Design the outer lid of a haul truck's wheel reducer. It turns with the wheel and keeps the gear oil in.

1. It closes a flat, round drum end, 1,040 mm across. The drum has 12 tapped holes M16 on a 990 mm circle, the first on the horizontal datum line through the centre.
2. Behind it the drum's web has eight openings of 110 mm on a 740 mm circle. Two of them lie 51 degrees above and below the datum line.
3. Oil must be filled, checked and drained from outside with the wheel in place, through standard M27 x 2 screw plugs with 16 mm of thread.
4. The reducer is vented, so there is only splash and no pressure. Stones and mud strike the outside.
5. 60 a year.

With no pressure behind it, the lid needs only to stay flat between its screws and take knocks. A disc of S355, 12 mm thick, does both. It is laser-cut with no forming, and sealed with liquid gasket.

The disc matches the drum at 1,040 mm. Twelve clearance holes of 17.5 mm follow the drum's circle, about 256 mm apart, with 16 mm of metal left outside each.

Two M27 x 2 holes are tapped straight through; 12 mm gives six turns of thread, so no boss is welded on. They lie on an 800 mm circle, 51 degrees to each side of the datum line. There each plug opens into one of the web's 110 mm holes and not onto solid metal. Turn the wheel until a plug is at the bottom to drain, or high to fill.

CAD program (CadQuery, mm):

```python
"""Drive cover."""

import cadquery as cq

CLEAR = {8: 9, 12: 13.5, 16: 17.5, 20: 22, 24: 26, 30: 33}  # ISO 273 clearance holes
PLUG_D = 27
RING_D = 1040
COVER_CIRCLE = 990
COVER_T = 12
CARRIER_BOLTS = [45 + 90 * k + a for k in range(4) for a in (-6, 6)]
COVER_PLUG_CIRCLE = 800

result = (
    cq.Workplane("XY")
    .circle(RING_D / 2)
    .extrude(COVER_T)
    .faces(">Z")
    .workplane(origin=(0, 0, COVER_T))
    .polarArray(COVER_CIRCLE / 2, 0, 360, 12)
    .hole(CLEAR[16])
    # over two of the holes in the ring gears' web
    .polarArray(COVER_PLUG_CIRCLE / 2, -CARRIER_BOLTS[1], 2 * CARRIER_BOLTS[1], 2)
    .hole(PLUG_D)
)
```
